Keyhole cover for the lever of a cabinet handle. The user pushes it aside with a finger; it must find its closed place again and stay there. Datum: its pivot, on the lever's flat face.

- The lever's face is 20 mm wide, with round sides of 13.5 mm radius centred 9 mm behind the face. Its tail ends 5.5 mm below the pivot.
- The lock's face is flush with the lever's, from 12.5 to 45.5 mm above the pivot and up to 17 mm wide.
- The pivot pin has a 4 mm shank and a head 7 mm across and 1 mm thick, its underside 1.5 mm above the face. It must not pull out.
- A spring draws the pin down with 4.5 N and allows 1.4 mm of lift.
- At most 10 mm may stand above the face.
- Splashed and dusty; 50,000 a year.

The lever's round sides can do the latching. Two wings, 25.4 mm across, reach 1.2 mm down them and centre the cover. A sideways push makes a wing climb, within the 1.4 mm of lift, and the 4.5 N spring draws it home again.

The cover is moulded in PA6 round the pin's head, so the head cannot be drawn out. A solid pad surrounds it; elsewhere the cover is a shell with 1.8 mm walls, 4.2 mm high. A 3.5 mm hole above the head lets the tool hold the pin during moulding, and lets an anvil back it when its other end is fastened.

At 20 mm wide it matches the lever's face. It runs 70 mm up from the pivot, well past the lock, and ends flush with the lever's tail. The top edge is rounded by 3.2 mm.

CAD program (FreeCAD, mm):

```python
"""Dust cover. About its pivot, on the lever's face. The wings reach down the lever's round sides and hold it shut."""

import math

import FreeCAD as App
import Part
from FreeCAD import Vector

PLAY = 0.2  # running fits
LEVER_R, FACE_H, HINGE_H = 13.5, 20, 11
COVER_L, COVER_W, COVER_H, COVER_ROUND, COVER_WALL = 75.5, 20, 4.2, 3.2, 1.8
PIVOT_FROM_END, COVER_HOLE, PIVOT_D = 5.5, 3.5, 4
WING_W, WING_DROP, WING_FOOT, WING_TIP, WING_TOP = 25.4, 1.2, 8.5, 14.5, 29
PIN_HEAD_D, PIN_HEAD_H, PIN_HEAD_Z, PIN_CHAMFER = 7, 1, 1.5, 0.3  # the head is moulded into the cover


def top_edges(shape):
    return max(shape.Faces, key=lambda face: face.CenterOfMass.z).Edges


def make_slot(width, start, end, height):
    """Along Y, with its round ends centred on start and end."""
    r = width / 2
    outline = [
        Part.Arc(Vector(-r, start, 0), Vector(0, start - r, 0), Vector(r, start, 0)),
        Part.LineSegment(Vector(r, start, 0), Vector(r, end, 0)),
        Part.Arc(Vector(r, end, 0), Vector(0, end + r, 0), Vector(-r, end, 0)),
        Part.LineSegment(Vector(-r, end, 0), Vector(-r, start, 0)),
    ]
    wire = Part.Wire([curve.toShape() for curve in outline])
    return Part.Face(wire).extrude(Vector(0, 0, height))


r = COVER_W / 2
low, high = r - PIVOT_FROM_END, COVER_L - PIVOT_FROM_END - r

# each wing starts in an arc tangent to the cover's side
wing_x, wing_y = WING_W / 2 - r, WING_TIP - WING_FOOT
wing_r = (wing_x**2 + wing_y**2) / (2 * wing_x)
half_angle = math.atan2(wing_x, wing_y)
mid_x = r + wing_r * (1 - math.cos(half_angle))
mid_y = WING_FOOT + wing_r * math.sin(half_angle)

outline = [
    Part.Arc(Vector(-r, low, 0), Vector(0, low - r, 0), Vector(r, low, 0)),
    Part.LineSegment(Vector(r, low, 0), Vector(r, WING_FOOT, 0)),
    Part.Arc(Vector(r, WING_FOOT, 0), Vector(mid_x, mid_y, 0), Vector(WING_W / 2, WING_TIP, 0)),
    Part.LineSegment(Vector(WING_W / 2, WING_TIP, 0), Vector(r, WING_TOP, 0)),
    Part.LineSegment(Vector(r, WING_TOP, 0), Vector(r, high, 0)),
    Part.Arc(Vector(r, high, 0), Vector(0, high + r, 0), Vector(-r, high, 0)),
    Part.LineSegment(Vector(-r, high, 0), Vector(-r, WING_TOP, 0)),
    Part.LineSegment(Vector(-r, WING_TOP, 0), Vector(-WING_W / 2, WING_TIP, 0)),
    Part.Arc(Vector(-WING_W / 2, WING_TIP, 0), Vector(-mid_x, mid_y, 0), Vector(-r, WING_FOOT, 0)),
    Part.LineSegment(Vector(-r, WING_FOOT, 0), Vector(-r, low, 0)),
]
wire = Part.Wire([curve.toShape() for curve in outline])
wire.translate(Vector(0, 0, -WING_DROP))
cover = Part.Face(wire).extrude(Vector(0, 0, COVER_H + WING_DROP))
cover = cover.makeFillet(COVER_ROUND, top_edges(cover))

lever_r, axis_z = LEVER_R + PLAY / 2, HINGE_H - FACE_H
face_x = math.sqrt(lever_r**2 - axis_z**2)
left, right = Vector(-face_x, -COVER_L, 0), Vector(face_x, -COVER_L, 0)
section = Part.Wire([
    Part.Arc(left, Vector(0, -COVER_L, axis_z - lever_r), right).toShape(),
    Part.LineSegment(right, left).toShape(),
])
lever = Part.Face(section).extrude(Vector(0, 2 * COVER_L, 0))
cover = cover.cut(lever)

room_w = COVER_W - 2 * COVER_WALL
room = make_slot(room_w, low, high, COVER_H - COVER_WALL)
room = room.makeFillet(COVER_ROUND - COVER_WALL, top_edges(room))
boss_w = PIN_HEAD_D + 2 * COVER_WALL
boss = make_slot(boss_w, -2 * PIVOT_FROM_END, 0, COVER_H)
cover = cover.cut(room.cut(boss))

# the pin's head is held through the hole, in the mould and while its tail is riveted
head = Part.makeCylinder(PIN_HEAD_D / 2, PIN_HEAD_H, Vector(0, 0, PIN_HEAD_Z))
head = head.makeChamfer(PIN_CHAMFER, top_edges(head))
cover = cover.cut(head)
cover = cover.cut(Part.makeCylinder(PIVOT_D / 2, WING_DROP + PIN_HEAD_Z, Vector(0, 0, -WING_DROP)))
cover = cover.cut(Part.makeCylinder(COVER_HOLE / 2, COVER_H, Vector(0, 0, PIN_HEAD_Z + PIN_HEAD_H)))

result = cover
Part.show(result)
```
